- Right wall of a sand rover's chassis; it carries the pivot of a wheel arm.
- Datum: the pivot axis at the wall's outer face; x outboard, y forward, z up.
- Pivot housing: Ø86 mm seat, Ø59.6 spigot 2 mm long, four M4 screws on a 37 mm radius, the first 65.6° up from y.
- Frame rail: underside at z = 54, from x = 23 to 43, with an M4 nut slot at x = 33.
- Deck and lid: undersides at z = 54; M4 screws at x = 11, y = -67, -36, -13 and 35.
- Floor: underside at z = -46; M4 screws at x = -13, y = -65 and 15 from above, and y = 85 from below.
- Room along y: -81 to 155.
- Load: 162 N upward at the wheel, 92 mm outboard; in the same jolt, 35 N m about the pivot axis, which lifts the wall's rear end.
- Dust and thrown gravel; 20 a year.

The wall has to meet a rail outboard of it, covers above and a floor inboard. A Z-section in one 2 mm 5052 sheet reaches all of them: the top flange turns out under the rail, the bottom one turns in under the floor. It is laser-cut, bent twice and powder-coated against gravel.

The wheel's load presses the top flange against the rail's inner edge, 24 mm from the web. The rail screws are 140 mm apart, 53 mm behind the pivot and 87 mm ahead of it, so the rear one's end takes (162 x 87 + 35,000) / 140 = 351 N. If half of the 180 mm length carries that, 351 x 24 = 8.4 N m acts on 60 mm³: 140 MPa, against a yield near 190. The overhang's 162 x 92 = 14.9 N m goes as about 150 N each way into the rail above and the floor below.

A 60 mm hole centres the housing's spigot, so the four screws only clamp. The housing's screws, the deck's and two of the floor's need threads that 2 mm sheet cannot give; they get 5.4 mm holes for pressed-in M4 nuts. The rail screws and the front floor screw pass through 4.5 mm holes.

The model, in OpenSCAD:

```openscad
// Right panel.

$fn = 96;
eps = 0.01;

CLEAR_4 = 4.5;
CLINCH_HOLE = 5.4;
SHEET = 2;
BEND_R = 2;
CORNER_R = 3;
PROFILE = 20;
CROSS_RAIL = 220;
CORNER_POST = 100;
CLEARANCE = 75;
HALF = PROFILE / 2;
RAIL_X = CROSS_RAIL / 2 + HALF;
RAIL_Z = [CLEARANCE + HALF, CLEARANCE + CORNER_POST + 3 * HALF];
CAGE_UNDER = RAIL_Z[1] - HALF;
PIVOT_Y = 165;
PIVOT_Z = 141;
PANEL_X = 87;
PANEL_Y = [88, 268];
PANEL_FLANGE_X = [66, 128];
PANEL_FIX_Y = [112, 252];
FLOOR_Z = CLEARANCE + PROFILE + SHEET;
FLOOR_SCREW_X = 74;
FLOOR_SCREW_Y = [100, 180, 250];
DECK_SCREW_X = 98;
LID_SCREW_Y = [98, 129];
DECK_SCREW_Y = [152, 200];
BOSS_PILOT = 60;
BOSS_BOLT_R = 37;
ARM_L = 173;
WHEEL_R = 80;
ARM_ANGLE = asin((PIVOT_Z - WHEEL_R) / ARM_L);

low = FLOOR_Z - 1.5 * SHEET - PIVOT_Z;
high = CAGE_UNDER - SHEET / 2 - PIVOT_Z;
web = -SHEET / 2;

function arc(centre, r, from, to, steps = 24) =
    [for (k = [0:steps])
        let (a = from + (to - from) * k / steps)
        centre + r * [cos(a), sin(a)]];

// The section of the bent sheet, x across and z up.
module folded() {
    left = PANEL_FLANGE_X[0] - PANEL_X - eps;
    right = PANEL_FLANGE_X[1] - PANEL_X + eps;
    reach = SHEET / 2 + BEND_R;
    low_bend = [web - reach, low + reach];
    high_bend = [web + reach, high - reach];
    polygon(concat(
        [[left, low - SHEET / 2]],
        arc(low_bend, BEND_R + SHEET, -90, 0),
        arc(high_bend, BEND_R, 180, 90),
        [[right, high - SHEET / 2], [right, high + SHEET / 2]],
        arc(high_bend, BEND_R + SHEET, 90, 180),
        arc(low_bend, BEND_R, 0, -90),
        [[left, low + SHEET / 2]]
    ));
}

// The panel seen from above, with its rounded flange corners.
module plan() {
    translate([PANEL_FLANGE_X[0] - PANEL_X + CORNER_R, PANEL_Y[0] - PIVOT_Y + CORNER_R])
        offset(r = CORNER_R)
            square([PANEL_FLANGE_X[1] - PANEL_FLANGE_X[0] - 2 * CORNER_R,
                    PANEL_Y[1] - PANEL_Y[0] - 2 * CORNER_R]);
}

module flange_hole(x, y, z, d) {
    translate([x - PANEL_X, y - PIVOT_Y, z])
        cylinder(d = d, h = 2 * SHEET, center = true);
}

module web_holes() {
    translate([-SHEET - eps, 0, 0])
        rotate([90, 0, 90])
            linear_extrude(SHEET + 2 * eps) {
                circle(d = BOSS_PILOT);
                for (k = [0:3])
                    rotate(45 + ARM_ANGLE + 90 * k)
                        translate([BOSS_BOLT_R, 0])
                            circle(d = CLINCH_HOLE);
            }
}

difference() {
    intersection() {
        translate([0, PANEL_Y[1] - PIVOT_Y + eps, 0])
            rotate([90, 0, 0])
                linear_extrude(PANEL_Y[1] - PANEL_Y[0] + 2 * eps)
                    folded();
        translate([0, 0, low - SHEET])
            linear_extrude(high - low + 2 * SHEET)
                plan();
    }

    web_holes();

    for (y = PANEL_FIX_Y)
        flange_hole(RAIL_X, y, high, CLEAR_4);
    for (y = concat(LID_SCREW_Y, DECK_SCREW_Y))
        flange_hole(DECK_SCREW_X, y, high, CLINCH_HOLE);

    floor_d = [CLINCH_HOLE, CLINCH_HOLE, CLEAR_4];
    for (k = [0:2])
        flange_hole(FLOOR_SCREW_X, FLOOR_SCREW_Y[k], low, floor_d[k]);
}
```
